An operator turns a hanging pane by pushing with up to 300 N anywhere on this rail, which is welded to four posts on the lifter's frame. Measured from the turning axis, the posts stand 318 mm to either side and 256 above, and 294 to either side and 238 below; the rail has to pass outside boxes that reach 333 mm to each side and 349 above, while a fourth box, 266 mm wide, reaches 367 mm below. As the frame turns, the mast passes 45 mm in front of the rail's middle plane and must leave 30 mm for fingers; 300 rails are made a year.

Fingers settle the diameter. A 20 mm tube leaves 35 mm to the passing mast and is still a fair grip in a glove.

One tube, about 2.05 m long, runs round three sides in a single plane: 367 mm out at the sides and 394 mm above, with a diagonal across each upper corner. Below, two tails turn inward over the lower posts and stop short of the fourth box, so the rail stays open there. All six bends are 45 degrees at a 45 mm radius, so one bending tool makes the part without a change.

The longest span is across the top, 636 mm between posts. Taken as a simple beam, 300 N in the middle gives 48 N m, and a 2 mm wall carries that at about 103 MPa. Mild steel S235 is enough, and it bends and welds easily.

The part in OpenSCAD (millimetres):

```openscad
// Handrail.

$fn = 96;

RAIL_D = 20;
RAIL_WALL = 2;
RAIL_R = 45;
RAIL_U = 367;
RAIL_TOP = 394;
RAIL_TOP_U = 180;
RAIL_KNEE_V = -165;
RAIL_TAIL = 215;
RAIL_SHOULDER_V = RAIL_TOP - (RAIL_U - RAIL_TOP_U);
RAIL_END = [RAIL_U - RAIL_TAIL / sqrt(2), RAIL_KNEE_V - RAIL_TAIL / sqrt(2)];
RAIL_HALF = [RAIL_END, [RAIL_U, RAIL_KNEE_V], [RAIL_U, RAIL_SHOULDER_V], [RAIL_TOP_U, RAIL_TOP]];
RAIL_CORNERS = concat(RAIL_HALF, [for (i = [3:-1:0]) [-RAIL_HALF[i].x, RAIL_HALF[i].y]]);

BEND = 45;                       // every corner turns left by this angle
BEND_STEPS = $fn * BEND / 360;
eps = 0.01;

function along(a) = [cos(a), sin(a)];

// Points of the rail's centre line, each with its heading
function stations(extra) = concat(
    [[RAIL_CORNERS[0] - extra * along(BEND), BEND]],
    [for (i = [1:6])
        let (centre = RAIL_CORNERS[i]
                    + RAIL_R / cos(BEND / 2) * along(BEND * (i + 0.5) + 90))
        for (s = [0:BEND_STEPS])
            let (a = BEND * (i + s / BEND_STEPS))
            [centre + RAIL_R * along(a - 90), a]],
    [[RAIL_CORNERS[7] + extra * along(7 * BEND), 7 * BEND]]
);

// Round bar along the centre line, lengthened by extra at both ends
module bar(d, extra = 0) {
    path = stations(extra);
    n = $fn;
    last = len(path) - 1;
    points = [for (st = path) for (j = [0:n - 1])
        let (t = 360 * j / n, p = st[0] + d / 2 * cos(t) * along(st[1] - 90))
        [p.x, p.y, d / 2 * sin(t)]];
    sides = [for (k = [0:last - 1]) for (j = [0:n - 1])
        let (m = (j + 1) % n)
        [k * n + j, k * n + m, (k + 1) * n + m, (k + 1) * n + j]];
    caps = [[for (j = [n - 1:-1:0]) j], [for (j = [0:n - 1]) last * n + j]];
    polyhedron(points = points, faces = concat(sides, caps), convexity = 6);
}

difference() {
    bar(RAIL_D);
    bar(RAIL_D - 2 * RAIL_WALL, eps);
}
```
